Three identical fixed pins stand between two plates of a small gearbox. Two carry turning gears; the third stops a pawl. Zero is the lower plate's outer face.

- Lower plate: 1.5 mm thick, with reamed 4 mm holes.
- From 2.2 to 3.9 mm, a plastic floor leaves a hole 7.2 mm across.
- The gears have 3 mm bores, start at 4.5 mm and need 0.1 mm of play below.
- Middle plate: from 22.3 to 24.3 mm, with 3 mm holes, countersunk below. It is lowered over all the pins at once.
- Worst load: 173 N sideways from a gear tooth, 11.1 mm up.
- The pins must stand square before the middle plate is on.
- 180,000 a year, greased once.

A pin that stands on a 1.5 mm plate can't stay square by its press fit alone. So each pin has a 6.5 mm collar that seats on the plate, above a foot pressed into the 4 mm hole with 0.03 mm of interference. The collar passes through the plastic floor, and its top, at 4.4 mm, carries the gear.

Above it the journal is 2.94 mm, which leaves 0.06 mm in a 3 mm bore. It runs up into the middle plate, so both ends are held. Taken as a beam between collar and plate, the pin bends under 173 N with about 725 N mm, or 290 MPa. That and the turning gears call for 16MnCr5, case-hardened and ground.

The top is pointed by 0.5 mm and finds the countersink as the plate comes down.

The collar is upset from wire on a header, which wastes far less steel than turning 180,000 pins from 6.5 mm bar.

CAD program (CadQuery, mm):

```python
"""Gear pin. The outer face of the lower plate, here called the base plate, lies at z = 6.5."""

import cadquery as cq

PLATE_T = 1.5
MIDDLE_T = 2
Z_BASE = 6.5
Z_BASE_TOP = Z_BASE + PLATE_T
Z_MIDDLE = 28.8
Z_MIDDLE_TOP = Z_MIDDLE + MIDDLE_T
END_PLAY = 0.1
LEAD_IN = 0.3
DOWEL_PRESS = 0.03
POINT = 0.5
SECOND_Z = (11, 14.5, 20)
PIN_PLAY = 0.06
PIN_D = 3
PIN_FOOT_D = 4
PIN_COLLAR_D = 6.5


def gear_pin_profile(stock=0):
    """Its foot is pressed into the base plate; the collar sets it square, and carries the gear."""
    foot, collar, journal, shoulder = (PIN_FOOT_D + DOWEL_PRESS) / 2 + stock, PIN_COLLAR_D / 2, (PIN_D - PIN_PLAY) / 2 + stock, SECOND_Z[0] - END_PLAY
    return [(0, Z_BASE), (foot - LEAD_IN, Z_BASE), (foot, Z_BASE + LEAD_IN), (foot, Z_BASE_TOP), (collar, Z_BASE_TOP), (collar, shoulder), (journal, shoulder),
            (journal, Z_MIDDLE_TOP - POINT), (journal - POINT, Z_MIDDLE_TOP), (0, Z_MIDDLE_TOP)]


result = cq.Workplane("XZ").polyline(gear_pin_profile()).close().revolve(360, (0, 0), (0, 1))
```
